Needed: a support between the chassis of a delivery robot and the deck above it, one near each rear flank. It holds the deck up and braces it fore and aft; another support braces it sideways.

- Height from chassis top to deck underside: 131.2 mm.
- The chassis offers two M5 threads, 68 mm apart in the direction of travel.
- The deck, 4.76 mm thick, has two 5.8 mm holes exactly above them. Its screws come from above, and nobody can hold a nut below.
- Loads on each: 30 N fore and aft at deck level in an emergency stop, and a 150 N upward pull when someone pushes the robot's head sideways.
- Dry indoor use. Yearly need: 6,000.

Fore-and-aft force is best taken by a sheet standing in that plane, so the part is a channel with its 92 mm wide web along the direction of travel. The two flanges lie flat against chassis and deck.

The upward pull works the sheet hardest. It acts at the screws, 16 mm from the web's middle, and bends the flange: 150 × 16 / (92 × 1.9² / 6) = 43 MPa in 1.9 mm steel, well below yield. The flanges are 28 mm deep, which leaves the screw heads clear of the bend and 6 mm from the edge.

The lower flange has 5.5 mm holes for the M5 screws. The upper has 6.4 mm holes for pressed-in clinch nuts, so the deck screws need no hand below. Laser cutting and two bends make it without a die, and galvanised sheet needs no further finish.

The model, in FreeCAD:

```python
"""Side riser."""

import FreeCAD as App
import Part
from FreeCAD import Vector

STEEL = 1.9
PLATE = 4.76
CLINCH = {3: (4.2, 6.3, 1.5), 4: (5.4, 7.9, 2), 5: (6.4, 8.7, 2)}  # hole, outer diameter and height of a clinch nut
CHASSIS_TOP = 112
SIDE_RISER_W = 92
CROSS_RISER_W = 160
RISER_FLANGE = 28
DECK_TOP = 248
SIDES = (1, -1)
DECK_Z = DECK_TOP - PLATE
RISER_H, RISER_HOLES = DECK_Z - CHASSIS_TOP, {SIDE_RISER_W: (17, 34), CROSS_RISER_W: (17, 58)}


def rounded_block(inset, width, r):
    """A block set in from the web and flanges, with its two edges along the web rounded."""
    block = Part.makeBox(RISER_FLANGE, width, RISER_H - 2 * inset, Vector(inset, -width / 2, inset))
    edges = [e for e in block.Edges
             if abs(e.CenterOfMass.x - inset) < 1e-4 and abs(e.CenterOfMass.y) < 1e-4]
    return block.makeFillet(r, edges)


width = SIDE_RISER_W

x, y = RISER_HOLES[width]

# Sheet bent at an inner radius of one thickness
part = rounded_block(0, width, 2 * STEEL).cut(rounded_block(STEEL, width, STEEL))

holes = [Part.makeCylinder(d / 2, 6, Vector(x, s * y, z))
         for s in SIDES for z, d in ((-1, 5.5), (RISER_H - 4, CLINCH[5][0]))]
part = part.cut(holes).removeSplitter()

result = part
Part.show(result)
```
